The wheel of a classroom robot car, 6,000 a year, pushed onto its motor by pupils and pulled off again now and then.
- Shaft: 5.4 diameter with two flats 3.7 apart, standing 9 out of the gearbox face. The wheel's mid-plane is 21 from that face.
- Only within 8 mm of the axis may the wheel come closer than 7 to the gearbox face.
- Tyre: rubber, 66 outside, 26 wide. Its two beads have a free bore of 48.2, are 1.8 wide, and have their outer flanks 11.5 from the mid-plane. Its side walls pass outside 52.6 diameter.
- The tyre has two opposite notches across its beads, 1.5 wide, reaching out to 25.4 radius.
- It carries 4.4 N and drives with up to 0.08 N m.
- It should look like a car wheel.

I mould the hub in red ABS: 6,000 a year repays the tool, and the spokes and shaft grip then come free with the shot.

The rim is 52.5 across and 26 wide. Its seat, 49.2, stretches the tyre's beads by 2 %, and a lip at each side keeps them in. The back lip is chamfered so that the tyre slides over it. Two ribs, 1 wide and 0.7 high, key the tyre. The seat is an undercut, so two slides form it.

Five spokes are hollowed from behind to a 1.8 face and 1.3 skirts, with a 1.2 rib down each to stiffen it; solid spokes would sink. A dish, cap and five mock studs dress the face.

The boss reaches to 1 mm from the gearbox. Its socket is 8 deep with 0.05 of play, and four small crush ribs bite 0.1 into each side of the shaft's flats. I estimate 60 N of hold, to be tested.

The model, in FreeCAD:

```python
"""Wheel hub. z = 0 is the wheel's mid-plane and z points outboard, so the gearbox face lies at z = -21."""

import math
import FreeCAD as App
import Part
from FreeCAD import Vector

WHEEL_W = 26
RIM_R, SEAT_R, LIP_T, LIP_LEAN = 26.25, 24.6, 1.2, 0.25
RIM_FACE = WHEEL_W / 2
RIM_MOUTH_R, BARREL_R, STEP_R, BACK_R = 25.3, 23.3, 22.4, 23.1
SPOKES, SPOKE_BACK, SPOKE_TIP_R, SPOKE_TIP_Z = 5, 6.2, 21, 11.3
SPOKE_TIP_W, SPOKE_FLARE, CROTCH_R, SPOKE_EDGE_R = 7.2, 7.5, 5.5, 0.7
HUB_WALL, SKIRT, RIB_T, RIB_LOW, HUB_DRAFT = 1.8, 1.3, 1.2, -8, 1.5  # the spokes' backs
DISH_R, DISH_FLOOR_R, DISH_Z, CAP_R, CAP_Z = 9.2, 6.5, 8, 4.6, 11
STUD_CIRCLE_R, STUD_R, STUD_Z = 6.8, 0.9, 9.8
BOSS_R, BOSS_END, SOCKET_DEPTH, SOCKET_PLAY, LEAD_IN = 4.1, -20, 8, 0.05, 0.4
CRUSH_R, CRUSH_GRIP, CRUSH_PITCH = 0.4, 0.1, 2  # ribs on the flats of the socket hold the wheel, with about 60 N
KEY_W = 1
KEY_H = 0.7
SHAFT_D = 5.4
SHAFT_FLATS = 3.7

ORIGIN, Z_AXIS = Vector(0, 0, 0), Vector(0, 0, 1)


def turned(points):
    """A closed (r, z) outline in the XZ plane, to be revolved about z."""
    corners = [Vector(r, 0, z) for r, z in points]
    return Part.Face(Part.makePolygon(corners + corners[:1]))


def slab(points, half_width):
    """An (r, z) outline, extruded to both sides of the XZ plane."""
    return turned(points).translated(Vector(0, -half_width, 0)).extrude(Vector(0, 2 * half_width, 0))


def drafted_bar(start, end, half_width, z, height, draft):
    """A bar along x, whose sides lean in by the draft on the way from z to z + height."""
    half_end = half_width - abs(height) * math.tan(math.radians(draft))
    corners = [Vector(start, y, level) for y, level in (
        (-half_width, z), (half_width, z), (half_end, z + height), (-half_end, z + height))]
    return Part.Face(Part.makePolygon(corners + corners[:1])).extrude(Vector(end - start, 0, 0))


def around(shape, count=SPOKES, start=0):
    """Copies of a shape, evenly spaced about z."""
    return [shape.rotated(ORIGIN, Z_AXIS, start + i * 360 / count) for i in range(count)]


def rounded(before, corner, after, radius):
    """The start, middle and end of the arc that rounds a corner between two straight lines."""
    a = (before - corner).normalize()
    b = (after - corner).normalize()
    half = a.getAngle(b) / 2
    bisector = (a + b).normalize()
    reach = radius / math.tan(half)
    return corner + a * reach, corner + bisector * (radius / math.sin(half) - radius), corner + b * reach


def spoke_half_width(radius, inset=0):
    flare = math.radians(SPOKE_FLARE)
    return SPOKE_TIP_W / 2 + (SPOKE_TIP_R - radius) * math.tan(flare) - inset / math.cos(flare)


def draft_inset(z):
    return (z - SPOKE_BACK) * math.tan(math.radians(HUB_DRAFT))


def pocket_outline(z):
    inset = draft_inset(z)
    corners = [Vector(r, side * (spoke_half_width(r, inset) - SKIRT), z) for r, side in (
        (pocket_in + inset, -1), (pocket_out - inset, -1), (pocket_out - inset, 1), (pocket_in + inset, 1))]
    return Part.makePolygon(corners + corners[:1])


def star_outline(z):
    """The spokes' outline at a height, with rounded crotches."""
    inset = draft_inset(z)
    end = RIM_R - inset
    half = spoke_half_width(end, inset)
    low, high = Vector(end, -half, z), Vector(end, half, z)
    next_low = App.Rotation(Z_AXIS, 360 / SPOKES).multVec(low)
    angle = math.pi / SPOKES
    reach = spoke_half_width(0, inset) / (math.sin(angle) + math.tan(math.radians(SPOKE_FLARE)) * math.cos(angle))
    crotch = Vector(reach * math.cos(angle), reach * math.sin(angle), z)
    arc = rounded(high, crotch, next_low, CROTCH_R + inset)
    section = [
        Part.LineSegment(low, high).toShape(),
        Part.LineSegment(high, arc[0]).toShape(),
        Part.Arc(*arc).toShape(),
        Part.LineSegment(arc[2], next_low).toShape(),
    ]
    return Part.Wire([e.rotated(ORIGIN, Z_AXIS, i * 360 / SPOKES) for i in range(SPOKES) for e in section])


seat_z, root_r = RIM_FACE - LIP_T - LIP_LEAN, SEAT_R - 0.7
crown = [(DISH_R + 1.5, RIM_FACE), (SPOKE_TIP_R, SPOKE_TIP_Z), (root_r, SPOKE_TIP_Z - 2.4)]
pocket_in, pocket_out = DISH_R + 2.3, SPOKE_TIP_R - 0.5

# hollows a spoke from behind, on both sides of its rib
pocket = Part.makeLoft([pocket_outline(SPOKE_BACK), pocket_outline(RIM_FACE)], True, True)
pocket = pocket.common(slab([(0, 0), (root_r, 0), *[(r, z - HUB_WALL) for r, z in crown[::-1]], (0, RIM_FACE - HUB_WALL)], SPOKE_TIP_W))
pocket = pocket.cut(drafted_bar(0, RIM_R, RIB_T / 2, SPOKE_BACK, RIM_FACE - SPOKE_BACK, -HUB_DRAFT))

# hollows the ring behind the dish, between the ribs
groove = turned([(DISH_R - 1.5, SPOKE_BACK), (DISH_R + 1.35, SPOKE_BACK), (DISH_R + 1.25, DISH_Z + 3), (DISH_R + 0.55, DISH_Z + 3)]).revolve(ORIGIN, Z_AXIS, 360)
groove = groove.cut(around(drafted_bar(DISH_R - 2.5, DISH_R + 2.5, (RIB_T + 0.4) / 2, RIM_FACE, SPOKE_BACK - RIM_FACE, HUB_DRAFT)))

rib = drafted_bar(0, root_r, RIB_T / 2, SPOKE_BACK, RIB_LOW - SPOKE_BACK, 0.6)
rib = rib.common(slab([(1, RIB_LOW), (CAP_R, RIB_LOW), (pocket_in, 0), (root_r, SPOKE_BACK - 3), (root_r, SPOKE_BACK), (1, SPOKE_BACK)], RIB_T))

star = Part.makeLoft([star_outline(SPOKE_BACK), star_outline(RIM_FACE + 1)], True, True)

# crowned spokes round a dish with a cap
crown_in, crown_tip, crown_root = [Vector(r, 0, z) for r, z in crown]
tip_arc = rounded(crown_in, crown_tip, crown_root, 2)
cap_foot = Vector(CAP_R, 0, DISH_Z)
cap_arc = rounded(Vector(0, 0, CAP_Z), Vector(CAP_R - 0.1, 0, CAP_Z), cap_foot, 0.5)

dish_arc_r, lip_r = 7, 0.5
dish_floor, dish_lip = Vector(DISH_FLOOR_R, 0, DISH_Z), Vector(DISH_R, 0, RIM_FACE)
chord = dish_lip - dish_floor
dish_centre = (dish_floor + dish_lip) * 0.5 + Vector(-chord.z, 0, chord.x).normalize() * math.sqrt(dish_arc_r**2 - (chord.Length / 2) ** 2)
lip_z = RIM_FACE - lip_r
lip_centre = Vector(dish_centre.x + math.sqrt((dish_arc_r + lip_r) ** 2 - (lip_z - dish_centre.z) ** 2), 0, lip_z)
lip_start = dish_centre + (lip_centre - dish_centre) * (dish_arc_r / (dish_arc_r + lip_r))
lip_end = lip_centre + Vector(0, 0, lip_r)
lip_middle = lip_centre + ((lip_start - lip_centre) + (lip_end - lip_centre)).normalize() * lip_r
dish_middle = dish_centre + ((dish_floor - dish_centre) + (lip_start - dish_centre)).normalize() * dish_arc_r

face = Part.Face(Part.Wire(
    Part.makePolygon([lip_end, crown_in, tip_arc[0]]).Edges
    + [Part.Arc(*tip_arc).toShape()]
    + Part.makePolygon([tip_arc[2], crown_root, Vector(root_r, 0, SPOKE_BACK), Vector(0, 0, SPOKE_BACK), Vector(0, 0, CAP_Z), cap_arc[0]]).Edges
    + [Part.Arc(*cap_arc).toShape()]
    + Part.makePolygon([cap_arc[2], cap_foot, dish_floor]).Edges
    + [Part.Arc(dish_floor, dish_middle, lip_start).toShape(), Part.Arc(lip_start, lip_middle, lip_end).toShape()]
))
hub = star.common(face.revolve(ORIGIN, Z_AXIS, 360)).removeSplitter()

flank_tops = [e for e in hub.Edges if not isinstance(e.Curve, Part.Circle) and e.BoundBox.ZMin > SPOKE_BACK + 1
              and math.hypot(e.CenterOfMass.x, e.CenterOfMass.y) > DISH_R + 1.5 and abs(e.CenterOfMass.y) > 0.1]
hub = hub.makeFillet(SPOKE_EDGE_R, flank_tops)

# mock wheel studs
stud = Part.makeCone(STUD_R, STUD_R - 0.15, STUD_Z - DISH_Z + 0.5, Vector(STUD_CIRCLE_R, 0, DISH_Z - 0.5))
hub = hub.multiFuse(around(stud, SPOKES, 180 / SPOKES)).removeSplitter()

hub = hub.cut(groove)
hub = hub.cut(around(pocket))
hub = hub.multiFuse(around(rib)).removeSplitter()

rim = turned([(RIM_R, RIM_FACE), (RIM_MOUTH_R, RIM_FACE), (BARREL_R, RIM_FACE - 0.9), (BARREL_R - 0.15, SPOKE_BACK + 1), (STEP_R, SPOKE_BACK + 0.5),
              (STEP_R - 0.05, SPOKE_BACK), (BACK_R, 0.5 - RIM_FACE), (BACK_R + 0.5, -RIM_FACE), (RIM_R - 2 * LEAD_IN, -RIM_FACE), (RIM_R, 1.5 * LEAD_IN - RIM_FACE),
              (RIM_R, LIP_T - RIM_FACE), (SEAT_R, -seat_z), (SEAT_R, seat_z), (RIM_R, RIM_FACE - LIP_T)]).revolve(ORIGIN, Z_AXIS, 360)
hub = hub.fuse(rim).removeSplitter()

key_l = 2 * RIM_FACE - LIP_T
key = Part.makeBox(2 * KEY_H, KEY_W, key_l, Vector(SEAT_R - KEY_H, -KEY_W / 2, -key_l / 2))
hub = hub.multiFuse(around(key, 2)).removeSplitter()

boss = Part.makeCone(BOSS_R, CAP_R, SPOKE_BACK - BOSS_END, Vector(0, 0, BOSS_END))
hub = hub.fuse(boss).removeSplitter()

# Socket for the TT motor's shaft, 5.4 with two flats 3.7 apart, with a lead-in; a core goes on up to the cap
socket_d, socket_flats = SHAFT_D + SOCKET_PLAY, SHAFT_FLATS + SOCKET_PLAY
socket = Part.makeCylinder(socket_d / 2, SOCKET_DEPTH, Vector(0, 0, BOSS_END))
socket = socket.common(Part.makeBox(socket_flats, socket_d + 1, SOCKET_DEPTH, Vector(-socket_flats / 2, -(socket_d + 1) / 2, BOSS_END)))
hub = hub.cut(socket)

mouth_r = SHAFT_D / 2 + LEAD_IN
mouth = Part.makeCone(mouth_r, mouth_r - 2 * LEAD_IN * math.tan(math.radians(35)), 2 * LEAD_IN, Vector(0, 0, BOSS_END))
mouth_flats = drafted_bar(-SHAFT_D, SHAFT_D, SHAFT_FLATS / 2 + LEAD_IN, BOSS_END, 2 * LEAD_IN, 35)
hub = hub.cut(mouth.common(mouth_flats.rotated(ORIGIN, Z_AXIS, 90)))

core = Part.makeCone(SHAFT_FLATS / 2 - 0.1, SHAFT_FLATS / 2 - 0.35, CAP_Z - HUB_WALL - BOSS_END - SOCKET_DEPTH, Vector(0, 0, BOSS_END + SOCKET_DEPTH))
hub = hub.cut(core)

crush_ribs = []
for x in (-1, 1):
    for y in (-1, 1):
        foot = Vector(x * (SHAFT_FLATS / 2 + CRUSH_R - CRUSH_GRIP), y * CRUSH_PITCH / 2, BOSS_END + 1)
        crush_ribs.append(Part.makeCone(CRUSH_R / 2, CRUSH_R, 1, foot))
        crush_ribs.append(Part.makeCylinder(CRUSH_R, SOCKET_DEPTH - 2, foot + Vector(0, 0, 1)))
hub = hub.multiFuse(crush_ribs).removeSplitter()

result = hub
Part.show(result)
```
